This handle latches a drive tray in its bay and prises it out again. Dimensions are in mm from the pivot axis: x right, y back, z from mid-height.

- Pivot: a 2.44 pin between lugs 9.2 apart, of 5.1 radius. A 3.8 × 4.6 high torsion coil sits round the pin.
- Tray face at y −7, bezel behind the lever at y −4.1, its left end at x −52.9. Height 15.
- Cage wall: x 6.7 to 7.7, front edge at y −4.4. Its slot, 8 high, starts at y −1.8.
- Catch: its nose ends at x −51 and holds at y −1.65, behind a window from x −52.4 to −48.6, 5.6 high.
- Lens: 10.2 across and 2 thick at x −40.7, with three keys 1.2 wide.
- Air must pass above and below from x −29.4 to −6.
- Open 60° to a stop 4.6 from the axis, with a fingerhold before prising starts.
- Connector 40 N; hand up to 25 N at the tip.
- 500,000 a year.

The hand's 25 N decides the material. At the right end of the waist, 45.6 mm from the tip, the bevelled 9 × 2.4 mm section sees 152 MPa. That is too much for a moulded plastic, so the lever is die-cast zinc, reamed at the pivot and painted.

The face plate narrows to 9 mm where air must pass, and the waist's back edges are bevelled to open the way. At the right end a gap takes the web of the cage wall. The hook behind it draws the tray in, and the 0.8 mm heel in front prises it out. The gap leaves 12° free, which brings the tip out about 11 mm for a finger.

The hub is hollow for the spring, leaving two cheeks on the pin. The tooth is 4 mm high in the 5.6 mm window, with chamfers so that a sagging lever still enters. The lens rests on a 0.7 mm ledge, slotted for its keys. Hub and hook have 1° of draft.

CAD program (CadQuery, mm):

```python
"""Lever. About its pivot."""

from math import radians, tan
import cadquery as cq

half_w = 37.7
half_h = 7.5
edge, zinc_draft, play = 0.9, 1, 0.2
slide_play = 0.1
bay_r = 1.4
pivot_x = 31
pivot_y = 7
lug_r = 5.1
bore_d = 2.5
lever_x, lever_t, square_end = -21, 2.4, 2.3
waist_z, waist_xs, waist_run = 4.5, (-1.4, 24.6), 3.2
groove_x, groove_w, groove_deep = -18.7, 0.6, 0.4
hub_r, hub_z, hub_foot, coil_z, coil_xs = 2.8, 4.4, 3.4, 2.6, (-4.9, 2.3)
hook_z, hook_t, hook_xs, hook_l, hook_tip = 3.25, 1.8, (8.3, 10.5), 2.9, 0.7     # from the pivot
heel_t, heel_root, hook_root = 0.8, (4, -5), 6.1         # the heel's tip, and the floor of the gap behind it, from the pivot
tooth_xs, tooth_z, tooth_ys, tooth_barb = (-19.8, -18.2), 2, (5.5, 7.2), 1.2
tooth_lead = 0.5
ring_x, ring_d, ring_bore, ring_ledge = -9.7, 10.2, 10.5, 0.7
lens_t = 1
lens_y = 0.7
key_l = 1
key_w = 1.2
key_play = 0.15
back = lever_t - pivot_y                                 # the lever's back, from the pivot


def pocket(xs, h, floor):
    """A drafted rectangular pocket that runs from the hook's tip to the front, down to a floor."""
    w, deep = xs[1] - xs[0], hook_l - floor
    shrink = deep * tan(radians(zinc_draft))
    middle = cq.Plane(origin=(sum(xs) / 2, (hook_l + floor) / 2, 0), xDir=(1, 0, 0), normal=(0, 0, -1))
    return cq.Workplane(middle).wedge(w, deep, h, shrink, shrink, w - shrink, h - shrink)


def heel_gap():
    """The gap that takes the web of the bay's wall, about the pivot. The hook draws the tray in by it; after 12 free degrees the heel prises it out."""
    far, heel_y = hook_xs[1] + 1, heel_t - pivot_y
    return (
        cq.Workplane("XY", origin=(0, 0, -half_h))
        .polyline([heel_root, (half_w - pivot_x, heel_y), (far, heel_y),
                   (far, (far - hook_root) * tan(radians(zinc_draft)) - hook_t), (hook_root, -hook_t)])
        .close()
        .extrude(2 * half_h)
        .edges("|Z").sort(lambda e: e.Center().x)[:2]
        .fillet(0.4)
    )


drilled = True

x0, x1, front = lever_x - pivot_x, half_w - pivot_x, -pivot_y
w0, w1 = (x - pivot_x for x in waist_xs)

# Face plate with its waist
upper = [(x1, half_h), (w1 + waist_run, half_h), (w1, waist_z), (w0, waist_z), (w0 - waist_run, half_h), (x0, half_h)]
lever = (
    cq.Workplane("XZ", origin=(0, back, 0))
    .polyline(upper + [(x, -z) for x, z in upper[::-1]])
    .close()
    .extrude(lever_t)
    .faces("<X").edges(">Y").fillet(bay_r - play)
    .faces("<Y").edges("not |Z").chamfer(edge)
)
square = cq.Workplane("XY").box(square_end, lever_t, 2 * half_h).translate((x1 - square_end / 2, (front + back) / 2, 0))
lever = lever.union(square).cut(heel_gap())

# bevels behind the waist let the air in
bevels = (
    cq.Workplane("YZ", origin=(w0, 0, 0))
    .pushPoints([(back, waist_z), (back, -waist_z)])
    .polygon(4, 2 * edge)
    .extrude(w1 - w0)
)
lever = lever.cut(bevels)

# grip groove round the tip
groove_plane = cq.Workplane("YZ", origin=(groove_x - pivot_x - groove_w / 2, 0, 0))
inner = [(back, half_h - groove_deep), (front + edge + play, half_h - groove_deep), (front + groove_deep, half_h - edge - play)]
core = groove_plane.polyline(inner + [(y, -z) for y, z in inner[::-1]]).close().extrude(groove_w)
groove = groove_plane.center(front, 0).rect(2 * lever_t, 2 * half_h).extrude(groove_w).cut(core)
lever = lever.cut(groove)

lug = cq.Workplane("XY", origin=(0, 0, hub_z)).circle(lug_r + play).extrude(half_h)
lever = lever.cut(lug).cut(lug.mirror("XY"))

# Seat of the ring lens
lever = (
    lever.copyWorkplane(cq.Workplane("XZ", origin=(ring_x - pivot_x, front, 0)))
    .cboreHole(ring_bore - 2 * ring_ledge, ring_bore, lens_y + lens_t)
)
ring_keys = (
    cq.Workplane("XZ", origin=(ring_x - pivot_x, back, 0))
    .polarArray((ring_d - key_l) / 2 - slide_play, 0, 180, 3)
    .rect(key_l + key_play, key_w + key_play)
    .extrude(lever_t - lens_y - lens_t)
)
lever = lever.cut(ring_keys)

# Hub and hook
hub, hook = (
    cq.Workplane("ZX", origin=(x, back, 0)).rect(2 * z, w).extrude(hook_l - back + 1, taper=zinc_draft)
    for x, w, z in ((0, 2 * hub_foot, hub_z), (x1, 2 * x1, hook_z))
)
plan = (
    cq.Workplane("XY", origin=(0, 0, -half_h))
    .polyline([(-hub_foot + play, back), (hook_xs[1], back), (hook_xs[1], 0.3), (hook_xs[0] + hook_tip, hook_l),
               (hook_xs[0], hook_l), (hook_xs[0] - 0.1, 0), (-hub_r, 0)])
    .close()
    .extrude(2 * half_h)
    .cut(heel_gap())
    .edges("|Z").edges(">X").fillet(edge)
    .union(cq.Workplane("XY", origin=(0, 0, -half_h)).circle(hub_r).extrude(2 * half_h))
)
hub = (
    hub.union(hook)
    .cut(pocket(coil_xs, 2 * coil_z, back))                          # for the spring
    .cut(pocket((-hub_foot, hub_foot), 2 * coil_z, 0))
    .intersect(plan)
)
lever = lever.union(hub)
if drilled:
    lever = lever.copyWorkplane(cq.Workplane("XY", origin=(0, 0, half_h))).hole(bore_d)

# Tooth for the catch
t0, t1 = (x - pivot_x for x in tooth_xs)
y0, y1 = (y - pivot_y for y in tooth_ys)
side = [(back, tooth_z), (y1 - tooth_lead, tooth_z - 0.1), (y1, tooth_z - 0.1 - tooth_lead)]
tooth = (
    cq.Workplane("XY", origin=(0, 0, -tooth_z))
    .polyline([(t0, back), (t1, back), (t1 - 0.1, y1), (t0, y1), (t0 - tooth_barb, y1 - tooth_barb), (t0 - tooth_barb, y0),
               (t0, y0)])
    .close()
    .extrude(2 * tooth_z)
    .intersect(cq.Workplane("YZ").polyline([(y, -z) for y, z in side] + side[::-1]).close().extrude(x0))
)

result = lever.union(tooth)
```
